To swing the thumb of a prosthetic hand, a small gear motor turns a worm, and the worm turns a wheel. Design the worm. The thumb must stay put when the motor is off.

Distances run along the worm's axis from its motor end, x = 0. The motor's 3 mm D shaft enters 4 mm deep. A thrust bearing with its shim bears on the end face at x = 0. A second one, 3 mm bore and 8 mm outside, takes up x 15.1 to 18.6, and a 3.1 mm bush lies from 20.9 to 23.1. The wheel has 20 teeth of module 0.6, pressure angle 20°, and is 4 mm wide. Its axis crosses at x 10.2, 9.5 mm away. One turn of the worm must move it one tooth.

An overload clutch limits the wheel to 1.3 N m. The worm is fitted last, endwise through an 8.4 mm hole. Grease friction is about 0.12. We need 100 a year.

One tooth a turn means a single thread. The wheel's pitch radius is 6 mm, so 9.5 mm between axes leaves a pitch diameter of 7 mm. The lead angle is atan(0.6 / 7) = 4.9°. Its tangent, 0.086, is below the friction of 0.12, so the wheel can't turn the worm back.

At 1.3 N m the thread is pushed endwise with 1.3 / 0.006 = 217 N. I turn it from 420 stainless bar that is bought tempered, so it needs no hardening afterwards and the thread isn't distorted.

The thread runs from x 6.15 to 13.9, about 4 mm to either side of the wheel's axis. Its tips are 8.2 mm across and pass the 8.4 mm hole. The hub has the same diameter, with a 3 mm bore and an M2 set screw for the shaft's flat. Beyond the thread, a shoulder at x 15.1 bears on the far bearing. A 3 mm journal runs on through it and through the bush.

The model, in build123d:

```python
"""Worm. Its axis is Z here, and z = 0 is the brief's x = 0, the motor end. WORM_THREAD and the names ending in _X
count along the same axis from the hand's own origin, 7.6 mm (WORM_X) before that end."""

import math
from collections import namedtuple
from build123d import *

JOINT_PIN = 3
FLANGE_T = 2
HUB_L = 3.2
HUB_BORE_L = 5.2
THRUST_L = 3.5
SHAFT_D = 3
WHEEL_MODULE = 0.6
PRESSURE_ANGLE = 20
BACKLASH = 0.03
WORM_PITCH_D, WORM_FACE_X, WORM_THREAD, WORM_SHOULDER_X = 7, 1.6, (13.75, 21.5), 22.7
SHIM_T = 0.5
POST_T = 4.8
SPINE_T = 2
WORM_LEAD = math.pi * WHEEL_MODULE
SPINE_X = (WORM_FACE_X + FLANGE_T, WORM_FACE_X + FLANGE_T + SPINE_T)
WORM_X = SPINE_X[0] + THRUST_L + SHIM_T  # the end of its hub
WORM_POST_X = WORM_SHOULDER_X + THRUST_L
COARSE_PITCH = {1.6: 0.35, 2: 0.4, 2.5: 0.45, 3: 0.5}
UP = (Align.CENTER, Align.CENTER, Align.MIN)
X = Vector(1, 0, 0)
CUT = Mode.SUBTRACT


def path(points, closed=True):
    """Lines through (u, v) or (u, v, corner radius)."""
    spots, corners = [Vector(p[0], p[1]) for p in points], []
    for k, (p, spot) in enumerate(zip(points, spots)):
        if len(p) < 3 or not p[2]:
            corners.append([spot])
            continue
        back, on = (spots[k - 1] - spot).normalized(), (spots[(k + 1) % len(spots)] - spot).normalized()
        half = math.radians(back.get_angle(on)) / 2
        corners.append(
            [
                spot + back * (p[2] / math.tan(half)), spot + (back + on).normalized() * (p[2] / math.sin(half) - p[2]),
                spot + on * (p[2] / math.tan(half))
            ]
        )
    edges = []
    for k, corner in enumerate(corners):
        if len(corner) == 3:
            edges.append(Edge.make_three_point_arc(*corner))
        following = corners[(k + 1) % len(corners)][0]
        if (closed or k < len(corners) - 1) and (following - corner[-1]).length > 1e-5:
            edges.append(Edge.make_line(corner[-1], following))
    return Wire(edges)


def sketch(plane, points):
    """A closed outline on a plane, facing the way the plane does."""
    face = Face(points if isinstance(points, Wire) else path(points))
    return plane * (face if face.normal_at().Z > 0 else -face)


Hole = namedtuple("Hole", "at along d depth ream tap thread sink pitch", defaults=(False, 0, 0, 0, 0))


def tapped(at, along, m, thread, pitch=None):
    """A thread of that useful length, drilled three pitches deeper."""
    pitch = pitch or COARSE_PITCH[m]
    return Hole(Vector(at), along, round(20 * (m - pitch)) / 20, thread + 3 * pitch, tap=m, thread=thread, pitch=pitch)


def drill(holes):
    """Cuts these holes in the piece that is being built, each with the drill's point."""
    for h in holes:
        r = h.d / 2
        mouth = [
            (h.sink / 2, -0.2), (h.sink / 2, 0), (r, h.sink / 2 - r)
        ] if h.sink else [(h.tap / 2, -0.2), (h.tap / 2, h.thread), (r, h.thread)] if h.tap else [(r, -0.2)]
        axial = Plane(h.at, z_dir=h.along)
        revolve(
            sketch(Plane(h.at, axial.x_dir, -axial.y_dir), [(0, -0.2), *mouth, (r, h.depth), (0, h.depth + 0.6 * r)]), Axis(h.at, h.along), mode=CUT
        )


def turn(points, mode=Mode.ADD):
    """Revolves a half section in (radius, z) about Z."""
    revolve(sketch(Plane.XZ, points), Axis.Z, mode=mode)


def set_screw_hole(hub_d):
    return tapped((hub_d / 2, 0, HUB_L / 2), -X, 2, (hub_d - SHAFT_D) / 2 + 0.8)._replace(depth=hub_d / 2 + 0.3)


WORM_TIP_R, WORM_ROOT_R = WORM_PITCH_D / 2 + WHEEL_MODULE, WORM_PITCH_D / 2 - 1.25 * WHEEL_MODULE
WORM_L = WORM_POST_X + POST_T - 0.3 - WORM_X
WORM_GAP = WORM_LEAD / 2 + BACKLASH  # width of its groove at the pitch diameter
WORM_GROOVE_Z = WORM_THREAD[0] - WORM_X  # where the groove's middle passes +X
WORM_SET_SCREW_HOLE = set_screw_hole(2 * WORM_TIP_R)

hub, journal, slope = WORM_TIP_R, JOINT_PIN / 2, math.tan(math.radians(PRESSURE_ANGLE))
start, end, shoulder = (x - WORM_X for x in (*WORM_THREAD, WORM_SHOULDER_X))
root, tip = WORM_GAP / 2 - 1.25 * WHEEL_MODULE * slope, WORM_GAP / 2 + (WHEEL_MODULE + 0.1) * slope
groove = Solid.sweep(
    sketch(Plane.XZ, [(WORM_ROOT_R, -root), (WORM_TIP_R + 0.1, -tip), (WORM_TIP_R + 0.1, tip), (WORM_ROOT_R, root)]),
    Wire(Edge.make_helix(WORM_LEAD, WORM_LEAD, WORM_PITCH_D / 2)), is_frenet=True
)
with BuildPart() as worm:
    turn([(0, start), (WORM_TIP_R, start), (WORM_TIP_R, end), (0, end)])
    for k in range(-1, math.ceil((end - start) / WORM_LEAD) + 1):
        add(groove.moved(Pos(0, 0, WORM_GROOVE_Z + k * WORM_LEAD)), mode=CUT)
    neck = WORM_ROOT_R - 0.03
    turn(
        [
            (0, 0), (hub - 0.2, 0), (hub, 0.2), (hub, HUB_L), (neck, HUB_L), (neck, shoulder), (journal, shoulder), (journal, WORM_L - 0.3),
            (journal - 0.3, WORM_L), (0, WORM_L)
        ]
    )
    Cylinder(SHAFT_D / 2, HUB_BORE_L, align=UP, mode=CUT)
    drill([WORM_SET_SCREW_HOLE])

result = worm.part
```
